This is the sloping operator panel of a welded cabinet, 460 mm wide. It falls 21° from the flat top towards the operator. Measure down the slope from the line where it meets the top, and across from the centre.

The top's long edges are rounded R10 outside and turn down 25 mm; ours continue them. The side walls end 25 mm under the face. At 358 mm, separate corner pieces of PA12, which are glued in, take over the outer 45 mm at each side. Between them the face runs on to the upright front wall at 407 mm, whose top edge is 29 mm lower.

A screen sits at 165 mm: body 261.6 mm down the slope by 335.6 mm across, bezel 282 × 356 mm. Five buttons with 22 mm necks sit at 365 mm, 80 mm apart. IP54, 300 a year.

One piece of 2 mm DC01 does it all: laser-cut flat with every opening, then bent. It welds to the top, the side walls and the front wall and is ground flush; the plastic corner pieces go in after that, clear of the heat.

The sides turn down 25 mm with an inside radius of 8 mm, which gives the R10 outside. Where they meet the top they are mitred by half the slope, 10.5°, so the two skirts close without a gap.

At the front only the middle 370 mm runs on. It ends in a 29 mm lip, bent 69° so that it stands upright and meets the front wall. The corners beside it curve in two directions and can't be bent from this sheet, so I leave them to their own pieces.

The screen's opening is 262 × 336 mm, 0.2 mm clear at each side, and the bezel covers its edge by 10 mm. The button holes are 22.3 mm.

The part in CadQuery (millimetres):

```python
"""Console."""

import math
import cadquery as cq


def polar(r, angle, x=0, y=0):
    return (x + r * math.cos(math.radians(angle)), y + r * math.sin(math.radians(angle)))


CAB_X0 = 15
CAB_W = 460
CAB_TOP = 1000
SHEET = 2
KNEE_X, SLOPE, CORNER_R, EDGE_R, SKIRT = 395, 21, 45, 10, 25
CORNER_X, NOSE_TOP = 70, 825
TAN, COS = math.tan(math.radians(SLOPE)), math.cos(math.radians(SLOPE))
MITRE = math.tan(math.radians(SLOPE / 2))
CONSOLE_L = (KNEE_X - CORNER_X) / COS + SKIRT * TAN
BROW_Z = CAB_TOP - (KNEE_X - CAB_X0) * TAN
SCREEN_AT, SCREEN_L, SCREEN_W, SCREEN_LAP = 165, 282, 356, 10
BUTTON_HOLE = 22.3
BUTTON_AT = 365
BUTTON_PITCH = 80
BUTTONS = [(BUTTON_AT, BUTTON_PITCH * k) for k in range(-2, 3)]


def hood_panel(length):
    """A panel with a skirt down each side, mitred where console and top meet."""
    start = SHEET * MITRE
    panel = (
        cq.Workplane("XY")
        .box(length - start, CAB_W, SKIRT, centered=(False, True, False))
        .translate((start, 0, -SKIRT))
        .edges("|X and >Z")
        .fillet(EDGE_R)
        .faces("<Z or <X or >X")
        .shell(-SHEET)
    )
    mitre = (
        cq.Workplane("XZ")
        .polyline([(0, 0), (2 * SKIRT * MITRE, -2 * SKIRT), (0, -2 * SKIRT)])
        .close()
        .extrude(CAB_W, both=True)
    )
    return panel.cut(mitre)


brow, w = (KNEE_X - CAB_X0) / COS, CAB_W / 2 - CORNER_R
nose = polar(BROW_Z - NOSE_TOP, SLOPE - 90, brow)
inner_brow = brow - SHEET * math.tan(math.radians((90 - SLOPE) / 2))

# the brow, bent down from the panel's front end
front = (
    cq.Workplane("XZ")
    .polyline([
        nose,
        (brow, 0),
        (CONSOLE_L, 0),
        (CONSOLE_L, -SHEET),
        (inner_brow, -SHEET),
        polar(SHEET, 180 + SLOPE, *nose),
    ])
    .close()
    .extrude(w, both=True)
    .edges(cq.selectors.NearestToPointSelector((brow, 0, 0)))
    .fillet(EDGE_R)
    .edges(cq.selectors.NearestToPointSelector((inner_brow, 0, -SHEET)))
    .fillet(EDGE_R - SHEET)
)

screen = (
    cq.Workplane("XY")
    .center(SCREEN_AT, 0)
    .rect(SCREEN_L - 2 * SCREEN_LAP, SCREEN_W - 2 * SCREEN_LAP)
    .extrude(-SHEET)
    .edges("|Z")
    .fillet(2)
)
buttons = cq.Workplane("XY").pushPoints(BUTTONS).circle(BUTTON_HOLE / 2).extrude(-SHEET)

result = hood_panel(CONSOLE_L).union(front).cut(screen).cut(buttons)
```
